- Axle of a small lid hinge on a teapot. 100,000 a year.
- It passes through five interleaved knuckles with 2.4 mm bores and 4.8 mm outside diameter. Together they are 18 mm wide; the outermost two belong to the lid.
- The lid weighs 0.35 N and swings 115 degrees, many times a day.
- The pin must not work out to either side, and nothing on it may be loose or removable.
- It goes in from one side, after the lid has been laid on the pot.
- Its ends are in plain view and are touched during cleaning.
- Steam, tea and hot washing.

A plain headed wire is enough for a 0.35 N lid. The shank is 2.2 mm stainless 304, which leaves 0.2 mm in the bores, so the lid turns under its own weight.

One end has a domed head, 4.4 mm across and 1.5 mm high. It covers the bore but stays within the 4.8 mm knuckle. The head takes about 4 mm of wire, less than two diameters, so it can be cold headed in one blow.

The other end must pass through the bores first. It starts as a straight tail and is peened after fitting to 3.4 mm across and 0.8 mm thick, with a rounded edge for the cleaning cloth. The shank between the two ends is 18 mm, the full width of the hinge, so they bear on the lid's outer knuckles. The pin can't be taken out again without cutting it.

The model, in FreeCAD:

```python
"""Hinge pin."""

import math

import FreeCAD as App
import Part
from FreeCAD import Vector

HINGE_W = 18
PIN_D = 2.2
HEAD_D, HEAD_H, HEAD_RIM = 4.4, 1.5, 0.4
PEEN_D, PEEN_H = 3.4, 0.8


def headed_pin(length):
    """Origin under the head, the shank along -z."""
    rise = HEAD_H - HEAD_RIM
    dome_r = ((HEAD_D / 2) ** 2 + rise**2) / (2 * rise)
    half = math.asin(HEAD_D / 2 / dome_r) / 2
    dome_mid = Vector(dome_r * math.sin(half), 0, HEAD_H - dome_r * (1 - math.cos(half)))
    points = [
        Vector(0, 0, HEAD_H),
        Vector(0, 0, -length),
        Vector(PIN_D / 2, 0, -length),
        Vector(PIN_D / 2, 0, 0),
        Vector(HEAD_D / 2, 0, 0),
        Vector(HEAD_D / 2, 0, HEAD_RIM),
    ]
    dome = Part.Arc(points[-1], dome_mid, points[0]).toShape()
    profile = Part.Wire(Part.makePolygon(points).Edges + [dome])
    return Part.Face(profile).revolve(Vector(0, 0, 0), Vector(0, 0, 1), 360)


peen = Part.makeCylinder(PEEN_D / 2, PEEN_H, Vector(0, 0, -HINGE_W - PEEN_H))
bottom_edges = [e for e in peen.Edges if e.BoundBox.ZMax < -HINGE_W - PEEN_H / 2]
peen = peen.makeFillet(PEEN_H / 2, bottom_edges)

result = headed_pin(HINGE_W).fuse(peen).removeSplitter()
Part.show(result)
```
